A cart's rear caster hangs on a rocking arm whose nose reaches forward over the wheel drive and presses on a second arm. We need 300 a year, two per cart. Take the drive axle as origin, x rearward, y up.

- Pivot: a welded boss of 30 mm at (180, 0). The nose rocks 2° up and 1.5° down.
- Caster: a plate 84 long and 8 thick, centred at x 315, underside at y 15. The wheel pushes up with 1,150 N, as far back as x 345. A 10 mm sill taken at 0.8 m/s knocks the wheel, 75 in diameter, with 4,800 N. The swivel axis stands 19 mm inboard of the arm's mid-plane, and the wheel trails it by 30 mm, to any side. In swivelling, the wheels sweep forward to x 244 below y -20 and to x 255 from there up to y -10, and the fork to x 264 below y 1.
- Nose: a buffer's seat plate, 8 thick, underside at y 62.5. The buffer's axis is at x -62 and pushes up with 800 N. The seat's slot for the arm starts at x -48.
- A fixed stop hangs over the seat from x -82 to -42, at y 79.6.
- The second arm lies in the same plane, up to y 50 and back to x 50, and rocks 3° about (-180, 0).
- A wall at x 236 has a slot open up to y 65. The lid is at y 103.

The forces lie in one plane but for the caster's, which stands a little inboard. A flat profile can take that twist too: 8 mm S355, laser cut, with no bends.

The nose is only 8 deep as far as x -38, to pass under the stop. It then rises to a crest at y 90, below the lid. Its underside stays at y 62.5 until x 25, then slopes down to the pivot, which leaves about 12 to the other arm at rest, and just under 3 when that arm rocks up 3°. Only the buffer keeps the two from meeting if the nose drops as well. This throat is the nose's weak section, 27.5 deep: 800 N x 87 mm over 8 x 27.5²/6 gives 69 MPa.

Behind the pivot the top runs at y 55, inside the wall's slot. At the caster plate's edge the arm is 40 deep and sees 1,150 N x 72 mm, or 39 MPa. With the wheel swung inboard, 1,150 N x 49 mm twists it: over 0.291 x 40 x 8² that is 76 MPa of shear. With the 23 MPa of bending that remain then, it makes 133 MPa, the most in steady use, against a yield of 355 MPa.

The knock of 4,800 N, reckoned straight up at x 345, puts 4,800 x 165/242 = 3,270 N on the nose and 282 MPa in the throat. The plate's edge gets 162 MPa of bending and 122 MPa of shear, 267 MPa together, provided that the heel is welded to the plate. So reckoned, both stay below yield.

But a sill also pushes the wheel backward. From a 10 mm edge the knock points at the wheel's axle, at (345, -47.5), 43° off the vertical: 3,520 N up and 3,260 N back. The throat gets no more than before. The plate's edge is bent upward by 3,520 x 72 + 3,260 x 82.5 = 522,000 N mm, or 245 MPa, and sideways by 3,260 x 19 = 62,000 N mm, or 145 MPa. With 10 MPa of pull, that makes 400 MPa at its lower corner, where S355 yields. The arm must be cut from 8 mm S700MC instead, which yields at 700 MPa. Then drive a loaded cart over a 10 mm sill at 0.8 m/s, and check the arm for a set, before the series is cut.

A tab drops into the plate and a heel butts against its edge, so the plate locates itself for welding. Two holes of 34 lighten the deep parts.

CAD program (build123d, mm):

```python
"""Rear arm."""

from functools import cache
from build123d import *

PLATE = 8
RELIEF = 4
TAB_PLAY = 0.4
PIVOT_X = 180  # ahead of and behind the axle
ARM_BELLY = 58
ARM_NOSE, ARM_KNEE_X = 35, 238  # past the caster's axis; where an arm has its full depth, clear of the swivelling wheels
ARM_BACK = 120
REAR_TOP, REAR_CREST, REAR_BRIDGE_X, REAR_HOLES, REAR_HOLE_D = 140, 175, (-20, 25, 50), ((115, 38), (228, 14)), 34  # the rear arm bridges the drive
BOSS_SEAT_D = 30
BUFFER_D = 40
BUFFER_H = 20
BUFFER_SQUEEZE = 0.5
LINK_X = -62
LINK_SLOT_X = 14
LINK_Z = ARM_BACK + PLATE + BUFFER_H - BUFFER_SQUEEZE
CASTER_X = 315
CASTER_H = 100
PAD_L, PAD_TAB = 84, 30
WHEEL_D = 170
AXLE_Z = WHEEL_D / 2
UP = (0, 0, 1)
HANGING = (Align.CENTER, Align.CENTER, Align.MAX)


def rounded(corners):
    """A sketch through the corners (u, v) or (u, v, radius)."""
    with BuildSketch() as shape:
        with BuildLine():
            Polyline(*[c[:2] for c in corners], close=True)
        make_face()
        for u, v, radius in (c for c in corners if len(c) > 2):
            fillet(shape.vertices().sort_by_distance((u, v, 0))[0], radius)
    return shape.sketch


def holes(places, d, depth):
    """Holes that go in against each place's z axis."""
    with Locations(*places):
        Cylinder(d / 2, depth, align=HANGING, mode=Mode.SUBTRACT)


def caster_end(s, top):
    """The arm's outline at the caster, from its top round to its belly; s = 1 is rearward. A tab enters the caster's plate (the pad), and a heel butts against its edge."""
    seat, tip, heel = CASTER_H + PLATE, CASTER_X + ARM_NOSE, CASTER_X - (PAD_L + TAB_PLAY) / 2
    far, near, low = CASTER_X + PAD_TAB / 2, CASTER_X - PAD_TAB / 2, CASTER_H + 1
    corners = [(tip - 25, top, 20), (tip, seat + 12, 4), (tip, seat), (far, seat), (far, low), (near, low), (near, seat), (heel, seat), (heel, CASTER_H), (ARM_KNEE_X, ARM_BELLY, 30)]
    return [(s * x, z - AXLE_Z, *radius) for x, z, *radius in corners]


@cache
def make_rear_arm():
    """Lies flat, from z = 0 to 8, with the drive axle at the origin, x rearward and y up. The heights among the sizes count from the floor, AXLE_Z below the axle; only those in REAR_HOLES count from the axle."""
    top, crest, seat, belly = (z - AXLE_Z for z in (REAR_TOP, REAR_CREST, LINK_Z, ARM_BELLY))
    tip, (rise, throat, fall) = LINK_X + LINK_SLOT_X, REAR_BRIDGE_X
    with BuildPart() as arm:
        extrude(rounded([(tip, seat), (tip, seat + PLATE), (LINK_X + BUFFER_D / 2 + RELIEF, seat + PLATE, 6), (rise, crest, 10), (fall, crest, 60), (PIVOT_X + 10, top, 60), *caster_end(1, REAR_TOP),
                         (PIVOT_X - 25, belly, 40), (throat, seat, 30)]), PLATE, dir=UP)
        holes([(PIVOT_X, 0, PLATE)], BOSS_SEAT_D + TAB_PLAY, PLATE)
        holes([(x, y, PLATE) for x, y in REAR_HOLES], REAR_HOLE_D, PLATE)
    return arm.part


result = make_rear_arm()
```
